Linen weighing up to 100 N lies on this panel in a chest's wide drawer. The frame around it measures 968 mm across and 520 mm front to back between its inner faces, and has a groove 6 mm deep on all four sides whose width will be cut to suit the panel. The frame is glued up round the panel in a bedroom piece that sees 30% to 70% humidity, which moves solid pine by 1.1% across its grain, and it must neither drop out nor force the joints; 60 are needed a year.

Solid pine would change by 520 x 1.1% = 5.7 mm across this drawer, enough to leave a groove or push the frame apart. Plywood hardly moves, so it can fill the frame closely.

The panel is a plain rectangle, 979 x 531 mm, cut from sheet. Between the groove bottoms there are 980 x 532 mm, so it has 0.5 mm to spare at each edge for gluing up. Pushed fully to one side, it still sits 5 mm deep in the opposite groove.

The sheet is 9 mm thick. Taken as a strip across the shorter span, with a stiffness of 6,000 MPa, it sags about 0.5 mm under 100 N of linen. The edges stay square and full thickness, so no machining follows the cut.

The part in CadQuery (millimetres):

```python
"""Drawer bottom."""

import cadquery as cq

X_OUT = 560
WALL = 20
PILASTER_W = 60
X_FIELD = X_OUT - PILASTER_W
DRAWER_W = 2 * (X_FIELD - 1)
DRAWER_D = 560
SIDE_T = 15
BOTTOM_T = 9
BOTTOM_GROOVE = 6
TAIL_T = SIDE_T - BOTTOM_GROOVE
SIDE_L = DRAWER_D - 2 * WALL
length = DRAWER_W - 2 * TAIL_T - 1
width = SIDE_L + 2 * BOTTOM_GROOVE - 1
height = BOTTOM_T

result = cq.Workplane("XY").box(length, width, height, centered=(True, True, False))
```
